In a telecom rectifier, a circuit board with parts at up to 400 V stands 4.8 mm off the earthed steel side wall of its tray, and its solder ends reach 1.5 mm and its heat sinks' screw heads 2.4 mm toward the steel; something must keep the two apart even if the board bends or a clipping falls behind it. Measured forward from the case's rear face and down from its mid-height, the board covers 6 to 331 and -108 to 108 mm, except for the corner beyond 319 and 93, where a latch moves. Ten round 4.2 mm standoffs rise from the wall at (12, -103), (210, -87), (326, -103), (326, -15.5), (310, 103), (200, 103), (199, 7), (78, -30), (31, 49.9) and (31, 96.9); 10,000 trays a year are fitted by hand, before the board goes in.

The whole shadow of the board needs cover, since a clipping can lie anywhere. A flat sheet does that in one piece, so I use polyester film with adhesive on its back, cut on a die. It stays on the wall while the board is lowered over it.

The film is 0.4 mm thick. Of the 4.8 mm behind the board, the screw heads take 2.4 mm, so about 2 mm of air remains above the film there, and 2.9 mm at the solder ends.

Its outline is the board's own, 325 x 216 mm, with the latch's corner cut away and all corners rounded to 2 mm. The ten holes are 4.5 mm. That leaves 0.15 mm all round the 4.2 mm standoffs: enough to drop the film over them by hand, and little bare steel. The standoffs also locate it, so it needs no marks on the tray.

CAD program (OpenSCAD, mm):

```openscad
// Converter liner.

$fn = 96;

BOARD_Y = [6, 331];
BOARD_U = 108;
BOARD_CORNER = 2;
CONVERTER_BLIND = [[12, 103], [210, 87], [326, 103], [326, 15.5], [310, -103], [200, -103], [199, -7], [78, 30]];
LATCH_NOTCH = [319, BOARD_Y[1], 93];
LINER_T = 0.4;
LINER_HOLE = 4.5;
PLUG_U = -73.4;
PLUG_EAR_Y = 31;
PLUG_EAR_U = 23.5;
PLUG_SCREWS = [for (side = [1, -1]) [PLUG_EAR_Y, PLUG_U + side * PLUG_EAR_U]];
CONVERTER_STANDOFFS = concat(CONVERTER_BLIND, PLUG_SCREWS);
eps = 0.01;

// The notch clears the latch.
module board_outline(notch) {
    start = notch[0];
    end = notch[1];
    low = notch[2];
    // Outer corners, then inner corners
    offset(r = BOARD_CORNER) offset(delta = -BOARD_CORNER)
    offset(r = -BOARD_CORNER) offset(delta = BOARD_CORNER)
    difference() {
        translate([BOARD_Y[0], -BOARD_U])
            square([BOARD_Y[1] - BOARD_Y[0], 2 * BOARD_U]);
        translate([start, low])
            square([end - start + eps, BOARD_U - low + eps]);
    }
}

notch = LATCH_NOTCH;
standoffs = [for (p = CONVERTER_STANDOFFS) [p[0], -p[1]]];

linear_extrude(LINER_T)
difference() {
    board_outline(notch);
    for (p = standoffs)
        translate(p) circle(d = LINER_HOLE);
}
```
